Requirements for a bracket on the back of a crawler's sludge head:
- It carries the pin of a straight link that steadies the head. Pin centre: 78 mm behind the head's flat rear wall and 35 above the floor.
- The wall is 4 mm sheet, flat from 2 to 140 high.
- The pin has a 15 mm spigot and a shoulder, clamped through the bracket by a screw and a washer 30 across. The link turns on the inboard side, its mid-plane 8.5 mm from the bracket's face.
- Two such brackets share one pin line, which must be true after welding.
- Load: 3.1 kN along the link, either way; the link points 62 degrees below level.
- Wet sludge.

Needed: 80 a year.

The load is mostly vertical at the end of a 78 mm arm, so the bracket should be deep at the wall. I make it a tapering plate, 6 mm 304, laser cut. It meets the wall from 10 to 92 high. The moment there is about 236 N m, and 82 x 6 mm has 6,724 mm³, so 35 MPa. The long edge also spreads the load over thin sheet.

The link stands off to one side, which bends the plate sideways. The level part of the load, 1.46 kN at 11.5 mm from mid-plate, gives 17 N m. Just ahead of the washer the plate is 46 deep, which makes that 60 MPa. The upright part of the load twists the plate too, to about 61 MPa in shear. Together they stay below the 210 at which 304 yields.

Round the pin the outline is an 18 mm radius, so the 30 mm washer sits fully on metal. The 15 mm hole is cut 2 mm small. Once both brackets are welded on, it is core-drilled in line through the two to 14.8, then reamed.

CAD program (CadQuery, mm):

```python
"""Lower lug. x runs forward, with the head's rear wall at x = 813; y is the height above the floor."""

import math
import cadquery as cq

TOE_PIN = (735, 35)
TOE_R = 18
STUD_HOLE = 15
HOOD_BACK = 813
RIB_T = 6


def tangent_point(corner, side):
    """Where the line from a corner touches the toe's round; side is 1 for its upper side and -1 for its lower."""
    dx, dy = corner[0] - TOE_PIN[0], corner[1] - TOE_PIN[1]
    angle = math.atan2(dy, dx) + side * math.acos(TOE_R / math.hypot(dx, dy))
    return (TOE_PIN[0] + TOE_R * math.cos(angle), TOE_PIN[1] + TOE_R * math.sin(angle))


bottom = (HOOD_BACK, 10)
top = (HOOD_BACK, 92)

lug = (
    cq.Workplane("XY")
    .moveTo(*tangent_point(bottom, -1))
    .lineTo(*bottom)
    .lineTo(*top)
    .lineTo(*tangent_point(top, 1))
    .threePointArc((TOE_PIN[0] - TOE_R, TOE_PIN[1]), tangent_point(bottom, -1))
    .close()
    .moveTo(*TOE_PIN)
    .circle(STUD_HOLE / 2)
    .extrude(RIB_T)
)

result = lug
```
